This part ties a linear axis's carriage to its toothed belt. Three per machine, 90 a year.

Zero is the belt's mid-width, on the centre line between its two runs, midway between the carriage's guide blocks.

- Belt: HTD 5M, 15 mm wide. Its teeth face inward and are 1.95 mm tall; the root plane is 15.35 mm out and the back 17.1 mm out.
- A flat plate presses on the belt's back, with two M4 screws 15 mm apart, 13 mm above zero.
- The carriage's underside is 32 mm above zero. Two M4 screws come down through it, 15 mm apart, 12.8 mm out.
- Room: the guide blocks end 14.3 mm each side, a rib's face stands 8 mm out, and the trough's floor is 10 mm below.

The belt pulls with up to 163 N, both ways, many times a minute. It mustn't creep.

It has to be narrow, toothed and stiff: 27 × 8 × 40.5 mm, milled from 6061 plate. That leaves 0.8 mm to each guide block and to the rib.

- **Grip:** five grooves at 5 mm pitch take the teeth, so 163 N is 33 N a tooth and friction isn't relied on. The belt lies in a recess 1.45 mm deep. Its body is 1.75 mm thick, so the pressure plate squeezes it by 0.3 mm before it meets the metal. The squeeze doesn't depend on how hard someone tightens.
- **Grooves:** 3.3 mm wide and 2.15 mm deep, 0.2 mm more than the teeth. They are open at the bottom, so the cutter runs out. Behind them 4.4 mm of metal stays.
- **Strength:** 163 N × 32 mm at the carriage gives about 6 MPa beside the screw holes.

The clamp's M4 threads go through; those in the top edge are 10 mm deep and end above them.

The model, in build123d:

```python
"""Belt anchor."""

from collections import namedtuple
from build123d import *

def row(count, pitch, middle=0):
    """Evenly spaced places about a middle."""
    return [middle + (k - (count - 1) / 2) * pitch for k in range(count)]


DOWN = (0, 0, -1)
FRONT = (0, -1, 0)
CUT = Mode.SUBTRACT
PITCH = {3: 0.5, 4: 0.7, 5: 0.8, 6: 1}
Guide = namedtuple("Guide", "rail_w rail_h waist pitch screw head sink height gap width length steel holes deep")
GUIDE_15 = Guide(15, 15, 11, 60, 4, 7.5, 5.3, 28, 4.3, 34, 61.4, 39.4, (26, 26), 5)
Belt = namedtuple("Belt", "pitch width tip land back root crest groove flange")  # tip, land and back: radii on a pulley
BELT_5M = Belt(5, 15, 13.4, 15.35, 17.1, 3, 1.6, 3.3, 36)  # HTD 5M
RIB_H = 19
BELT_Z = 15
CARRIAGE_Z = RIB_H + GUIDE_15.height
CLAMP_L = 27
ANCHOR_T = 8
SQUEEZE = 0.3
CLAMP_SCREWS, CLAMP_SCREW_Z = row(2, 15), 13


def span(size):
    return size if isinstance(size, tuple) else (-size / 2, size / 2)


def block(x, y, z, radius=0, mode=Mode.ADD):
    """An extruded rectangle; each size is (from, to), or a width about zero."""
    (x0, x1), (y0, y1), (z0, z1) = (sorted(span(size)) for size in (x, y, z))
    with BuildSketch(Plane.XY.offset(z0)) as outline:
        with Locations(((x0 + x1) / 2, (y0 + y1) / 2)):
            RectangleRounded(x1 - x0, y1 - y0, radius) if radius else Rectangle(x1 - x0, y1 - y0)
    extrude(outline.sketch, amount=z1 - z0, mode=mode)


def boss(d, starts, way, length, mode=Mode.ADD):
    with Locations(*[Plane(start, z_dir=way).location for start in starts]):
        Cylinder(d / 2, length, align=(Align.CENTER, Align.CENTER, Align.MIN), mode=mode)


def drill(d, mouths, way, depth):
    boss(d, mouths, way, depth, CUT)


def tap(size, mouths, way, depth, blind=False):
    """A thread, plain at its major diameter; a blind one is drilled three pitches deeper."""
    drill(size, mouths, way, depth)
    if blind:
        drill(size - PITCH[size], mouths, way, depth + 3 * PITCH[size])


def anchor_middle(belt):
    return belt.back - SQUEEZE - ANCHOR_T / 2


def belt_anchor(belt, top):
    """Hangs from a carriage inside the belt's loop, and takes its teeth; z is 0 at the belt's middle."""
    face, edge = belt.back - SQUEEZE, belt.width / 2 + 1
    block(CLAMP_L, (face - ANCHOR_T, face), (-edge, top))
    block(CLAMP_L, (belt.land, face), (-edge, edge + 1), mode=CUT)
    with BuildSketch(Plane.XZ.offset(-belt.land)) as grooves:
        with Locations(*[(x, -edge) for x in row(CLAMP_L // belt.pitch, belt.pitch)]):
            SlotOverall(4 * edge + 1.4, belt.groove, rotation=90)
    extrude(grooves.sketch, amount=belt.land - belt.tip + 0.2, mode=CUT)
    tap(4, [(x, face, CLAMP_SCREW_Z) for x in CLAMP_SCREWS], FRONT, ANCHOR_T)
    tap(4, [(x, anchor_middle(belt), top) for x in CLAMP_SCREWS], DOWN, 10, blind=True)


with BuildPart() as anchor:
    belt_anchor(BELT_5M, CARRIAGE_Z - BELT_Z)

result = anchor.part
```
